A welding robot stands on a steel column, and this plate ties that column to the workshop floor. The column is a 250 mm square tube with an 8 mm wall and 20 mm outside corner radii, welded upright on the plate's centre. The floor has four M20 anchors on a 420 mm square about the same centre. Hard braking of the arm tips the column with up to 2.5 kN m in any direction; the whole machine weighs about 260 kg. It works indoors among spatter and dust, and 2,000 are needed a year.

The plate has to spread a tipping moment from a 250 mm column to anchors 420 mm apart, and it has to weld easily. Mild steel S235, laser cut from 20 mm plate, does both.

The worst tilt is across a diagonal, where one anchor pulls 2,500 / 0.594 = 4.2 kN. Its lever to the column's corner is about 128 mm, so the plate bends with 540 N m and sees roughly 22 MPa. The thickness therefore serves stiffness more than strength.

A 500 mm square leaves 40 mm from each anchor's centre to the edge. The holes are 22 mm, which gives M20 anchors 2 mm of play. The corners have a 20 mm radius. At about 39 kg the plate is too heavy to tumble, so its outline and both ends of every hole get a 0.5 mm chamfer by machine. Paint follows after welding.

The part in FreeCAD (millimetres):

```python
"""Floor plate."""

import FreeCAD as App
import Part
from FreeCAD import Vector

EDGE_BREAK = 0.5
PLATE_T = 20
FLOOR_PLATE = 500
ANCHOR_HOLES = 420
ANCHOR_D = 22


def grid(xs, ys):
    return [(x, y) for x in xs for y in ys]


ANCHOR_SPOTS = grid(*[(-ANCHOR_HOLES / 2, ANCHOR_HOLES / 2)] * 2)


def heavy_plate(thickness, side, r, d, spots):
    """Too heavy to be tumbled, it has its outline chamfered on both faces."""
    plate = Part.makeBox(side, side, thickness, Vector(-side / 2, -side / 2, 0))
    plate = plate.makeFillet(r, [e for e in plate.Edges if e.BoundBox.ZLength > thickness / 2])
    plate = plate.cut([Part.makeCylinder(d / 2, thickness, Vector(x, y, 0)) for x, y in spots])
    # the outline and the anchor holes, on both faces
    rims = [e for e in plate.Edges if e.BoundBox.ZLength < thickness / 2]
    return plate.makeChamfer(EDGE_BREAK, rims)


result = heavy_plate(PLATE_T, FLOOR_PLATE, 20, ANCHOR_D, ANCHOR_SPOTS)
Part.show(result)
```
